This base closes one end of a toy servo's case and carries a freely turning block. Datum: joint axis and mid-height of the case; z −15 is the outer face.

- Case body: x ±10, y −20 to 10, meets the base at z −13. Its room spans x ±6.8, y −18.6 to 6.8.
- Turning block: face at z −20; from it a collar, 12 mm outside with a 9.15 mm bore, reaches to z −17. Its 4.8 mm spigot ends at z −17.3, under a 6 mm washer fitted from inside.
- 1.4 mm screws: two enter here at (±6.2, −17.4); two come from the far end at (±6.2, 6.2), tips at z −16.1.
- Motor: back at z −12.8, centred on y −14.45, 10 mm across; it must not slip out.
- Circuit board: underside at z −10.6, backed at (−4.2, −4.9) and (4.4, −1).
- Lead: flat, 3.3 × 1.1 mm, leaves the body's y 10 face at x 1.3, z −11.15; it should be able to lie along that face, sunk in a notch that runs the length of the case.

Pulling links off loads the pivot with about 40 N sideways. 60,000 a year.

The pivot shapes this piece. A hollow boss, 9 mm outside, reaches to z −19.8 and fills the turning block's bore. Inside, a 6.7 mm well takes the washer, which cannot pass the 5.0 mm hole in the 2.3 mm floor. The washer has 0.2 mm of play above that floor. At 40 N, about 3.4 mm from the root, the boss sees 40 × 3.4 / 50 mm³ = 2.7 MPa, little for ABS.

The piece is moulded, with the core forming the inside. The plate is 2 mm thick and thinned to 1.2 mm within the room.

The screws from the far end need more depth than the plate has, so two 3.2 mm posts stand out to z −17.8. The heads of the other two screws are sunk 1.1 mm, about flush with the outer face.

Inside, a 3 mm post stops 0.05 mm behind the motor and keeps it in its seat. Two lugs steady the motor's tail, two thin posts back the board, and two more lugs locate the base in the body along x; along y only the screws do.

The notch for the lead is 3.8 mm wide and 1.2 mm deep; one of 3 × 1 mm would be 0.3 mm too narrow and 0.1 mm too shallow. It is centred at x 1.3, where the lead leaves, so that the flat lead needn't bend sideways to enter it. The designers of the case's body and of the cover at its far end are asked for the same notch, from x −0.6 to 3.2 and 1.2 mm deep. In the cover it lowers the middle rib (x ±0.6) over its full width, and so leaves no sliver.

The part in OpenSCAD (millimetres):

```openscad
// Servo base.

$fn = 96;

P = 10;  // connector pitch
EDGE = 0.4;  // radius on a block's edges
LEAD_IN = 0.3;
DRAFT = 0.52;  // degrees
SERVO_FOOT = -2 * P;
SERVO_END = 15;
BASE_TOP = -13;
DECK_UNDER = -0.8;
ROOM_X = [-6.8, 6.8];
ROOM_Y = [-18.6, 6.8];
FOOT_SCREWS = [for (x = [-6.2, 6.2]) [x, -17.4]];
HEAD_SCREWS = [for (x = [-6.2, 6.2]) [x, 6.2]];  // driven from the case's far end, as the turning block lies over them
SERVO_SCREWS = concat(FOOT_SCREWS, HEAD_SCREWS);
SCREW_SEAT = SERVO_END - 1.1;
LEAD_X = 1.3;
SERVO_STAGES = [[0.2, 8, 60], [0.3, 10, 41], [0.3, 12, 39], [0.4, 8, 30]];  // module, pinion, wheel: 375:1
function centres(stage) = stage[0] * (stage[1] + stage[2]) / 2;
FIRST_CENTRES = centres(SERVO_STAGES[0]);
CENTRES = centres(SERVO_STAGES[1]);  // the last three stages span the same two shafts
MOTOR_Y = -CENTRES - FIRST_CENTRES;
SERVO_MOTOR_SIZE = [10, 8, 12];  // M10 can: across, over the flats, long
SERVO_BOARD_Z = -10.6;
IDLER_BOSS = 9;
SPIGOT = 4.8;
SPIGOT_END = -17.3;
PILOT = 1.15;  // mouth of the holes for M1.4 screws that form their own thread
eps = 0.01;


// Round bosses or holes along z, of diameter d at the first height and
// narrowing by the draft; they start eps early, to overlap the face there.
module post(d, zs, spots = [[0, 0]], draft = 0) {
    way = sign(zs[1] - zs[0]);
    length = abs(zs[1] - zs[0]);
    for (spot = spots)
        translate([spot[0], spot[1], zs[0] - way * eps])
            mirror([0, 0, way < 0 ? 1 : 0])
                cylinder(h = length + eps,
                         r1 = d / 2 + eps * tan(draft),
                         r2 = d / 2 - length * tan(draft));
}

// Chamfers the mouth of a bore at height z; the bore runs that way from it.
module lead_in(d, z, way) {
    post(d + 2 * LEAD_IN, [z, z + way * LEAD_IN], draft = 45);
}

// Plan of the room in the case, between the four screw columns.
module servo_room(inset = 0) {
    difference() {
        translate([ROOM_X[0] + inset, ROOM_Y[0] + inset])
            square([ROOM_X[1] - ROOM_X[0] - 2 * inset, ROOM_Y[1] - ROOM_Y[0] - 2 * inset]);
        for (spot = SERVO_SCREWS)
            translate(spot) circle(1.75 + inset);
    }
}

// A length of the case's outline, with a notch for the lead in its y 10 face.
module servo_slice(zs) {
    translate([0, 0, zs[0]])
        linear_extrude(zs[1] - zs[0])
            difference() {
                offset(r = EDGE) offset(delta = -EDGE)
                    translate([-P, SERVO_FOOT]) square([2 * P, P - SERVO_FOOT]);
                translate([LEAD_X - 3.8 / 2, P - 1.2])
                    square([3.8, 1.2 + eps]);  // the lead is 3.3 x 1.1
            }
}

module locating_lugs(zs, y) {
    for (side = [1, -1])
        translate([side * (ROOM_X[1] - 0.55) - 0.5, y - 1.5, zs[0] - eps])
            cube([1, 3, zs[1] - zs[0] + eps]);
}


difference() {
    union() {
        difference() {
            servo_slice([-SERVO_END, BASE_TOP]);
            translate([0, 0, BASE_TOP - 0.8])
                linear_extrude(0.8 + eps) servo_room(1.1);
        }
        post(3, [BASE_TOP - 0.8, DECK_UNDER - SERVO_MOTOR_SIZE[2] - 0.05], [[0, MOTOR_Y]]);  // keeps the motor in its seat
        locating_lugs([BASE_TOP, BASE_TOP + 1.2], -4);
        // steady the motor's tail
        for (side = [1, -1])
            translate([side * (SERVO_MOTOR_SIZE[0] / 2 + 0.62) - 0.6, MOTOR_Y - 1, BASE_TOP - 0.8 - eps])
                cube([1.2, 2, 3.2 + eps]);
        post(1.8, [BASE_TOP - 0.8, SERVO_BOARD_Z - 0.02], [[-4.2, -4.9], [4.4, -1]]);  // back the board and its potentiometer
        post(IDLER_BOSS, [-SERVO_END, -2 * P + 0.2], draft = DRAFT);
        post(3.2, [-SERVO_END, -SERVO_END - 2.8], HEAD_SCREWS);
    }
    post(6.7, [BASE_TOP, SPIGOT_END - 0.2], draft = DRAFT);
    post(SPIGOT + 0.2, [-2 * P, SPIGOT_END]);
    lead_in(SPIGOT + 0.2, -2 * P + 0.2, 1);
    post(1.6, [-SERVO_END, BASE_TOP + eps], FOOT_SCREWS);
    post(3, [-SERVO_END, -SCREW_SEAT], FOOT_SCREWS);
    post(PILOT, [BASE_TOP, BASE_TOP - 3.8], HEAD_SCREWS, DRAFT);
    post(1.6, [-SERVO_END, -SERVO_END + 0.3], [[0, MOTOR_Y]]);
}
```
